Under the bridge of a gripper hangs a cradle with two upright side frames. Each frame is a 4 mm web, 230 mm high, with flat strips along its top and bottom edges. This piece closes a frame's end and stops a sliding leg.

- It stands against the web's outer face. The strips, 50 mm wide and 8 mm thick, butt against its inner side, flush with the web's upper and lower edges.
- At two of a cradle's four ends a rubber buffer, 20 mm across with an M6 stud 10 mm long, is screwed to its outer side, 216 mm above the foot and 15 mm from the web.
- If the gripper closes on nothing, the leg presses the buffer with up to 4.5 kN.
- The stud must clear the top strip.
- Eight a year; all four ends of a cradle use the same piece.

Flat bar of 50 × 8 mm in S355, sawn to 230 mm, matches the strips it closes and needs no other shaping.

The buffer's place does most of the work. Its middle is 6 mm below the top strip and 15 mm from the web, so the 4.5 kN goes almost straight into the strip's end and the weld along the web, and the bar hardly bends. The buffer's whole 20 mm face still lies on the bar, with 4 mm to spare at the top.

The M6 thread goes right through. The stud comes out 2 mm at the back and passes 3 mm under the strip. I tap it after welding, so that spatter and heat don't spoil the thread. Ends without a buffer get the same hole, which keeps it to one piece.

The part in CadQuery (millimetres):

```python
"""Apron post, the end bar of a side frame, drawn lying flat.

x runs away from the web, from the middle of the bar's width (the web is at x = -25); y runs up from the foot; z is the thickness.
"""

import cadquery as cq

GIRDER_Z = 1090
WEB_X, WEB_T = 260, 4
STRIP_W = 50
STRIP_T = 8
STRIP_X = WEB_X + WEB_T + STRIP_W / 2
APRON_Z = 860
APRON_H = GIRDER_Z - APRON_Z
BUFFER_Z = 1076
STOP_X = STRIP_X - 10

result = (
    cq.Workplane("XY")
    .box(STRIP_W, APRON_H, STRIP_T, centered=(True, False, False))
    .faces(">Z")
    .workplane(origin=(0, 0, STRIP_T))
    .moveTo(STOP_X - STRIP_X, BUFFER_Z - APRON_Z)
    .hole(6)
)
```
